- Cools the processor of a small computer board, whose total draw is at most 20 W.
- Datum: the chip's top face, at its middle. The chip is 26 x 26 mm.
- Four tapped M3 posts stand level with the chip's top, on a 40 x 40 mm square; 6.6 mm of thread, open below, with 3 mm free beneath the posts.
- A 50 x 50 x 10 mm fan sits on top, with holes on the same square. It moves 18 m³/h in free air.
- The same four M3 x 30 screws should hold fan and sink.
- Nearby: memory starts 30 mm from the middle on one side, radio cards 33 mm on another. The housing is 39 mm over the chip.
- Thermal paste goes on the chip.
- Indoor air. Yearly need: 600.

At free flow the air warms by only 20 W / (1.2 x 1005 x 0.005) = 3.3 K, so the task is to spread heat into enough fin area under the fan. The chip's temperature is still to be tested.

A 50 x 50 mm footprint matches the fan and stays clear of memory and radio cards. The section is the same along its whole length, so I saw it from an extruded bar of 6063-T6, which conducts heat well, and drill four holes.

The base is 3 mm thick, to carry heat outward from the 26 mm chip. Six fins, 1.4 mm thick and 9 mm high, stand at 5 mm pitch. Their channels are open at both ends, so the fan's air can leave.

Two ribs 7 mm wide replace fins on the screw lines. They give the 3.4 mm holes solid metal and carry the clamping force of the fan's screws. At 12 mm high, the sink leaves 30 - 10 - 12 = 8 mm of screw, enough to use the posts' full thread. The screws' ends stand out 8 - 6.6 = 1.4 mm below the posts, within the 3 mm that is free there.

The part in build123d (millimetres):

```python
"""Heat sink."""

from build123d import *

CLEAR = {3: 3.4, 4: 4.5, 5: 5.5, 6: 6.6, 8: 8.4, 10: 10.5}  # clearance holes


def grid(at, dx, dy):
    """The corners of a rectangle about a point."""
    return [(at[0] + i * dx / 2, at[1] + j * dy / 2) for j in (-1, 1) for i in (-1, 1)]


SINK = (50, 50, 12)
SINK_BASE = 3
SINK_FIN = 1.4
SINK_POST = 7
FAN_PITCH = 40


def polygon(points, radius=0.0):
    with BuildSketch(mode=Mode.PRIVATE) as outline:
        with BuildLine():
            Polyline(*points, close=True)
        make_face()
        if radius:
            fillet(outline.vertices(), radius)
    return outline.sketch


def along_y(sketch, y0, y1):
    """A section in x and z, drawn out along y."""
    with BuildPart(mode=Mode.PRIVATE) as solid:
        extrude(Plane.XZ.offset(-y0) * sketch, y1 - y0, dir=(0, 1, 0))
    return solid.part


def holes(points, d, z, depth=12.0):
    """Upright holes through a sheet that lies at z."""
    return [Pos(x, y, z - depth / 2) * Solid.make_cylinder(d / 2, depth) for x, y in points]


def sink_screws():
    return grid((0, 0), FAN_PITCH, FAN_PITCH)


def sink_section():
    """Thin fins between two posts, which take the fan's screws."""
    width, _, height = SINK
    fins = [(-FAN_PITCH / 2, SINK_POST), *[(k * 5, SINK_FIN) for k in (-2.5, -1.5, -0.5, 0.5, 1.5, 2.5)], (FAN_PITCH / 2, SINK_POST)]
    comb = [p for x, w in fins for p in ((x - w / 2, SINK_BASE), (x - w / 2, height), (x + w / 2, height), (x + w / 2, SINK_BASE))]
    return [(-width / 2, 0), (-width / 2, SINK_BASE), *comb, (width / 2, SINK_BASE), (width / 2, 0)]


with BuildPart() as sink:
    add(along_y(polygon(sink_section()), -SINK[1] / 2, SINK[1] / 2))
    add(holes(sink_screws(), CLEAR[3], 0, 3 * SINK[2]), mode=Mode.SUBTRACT)

result = sink.part
```
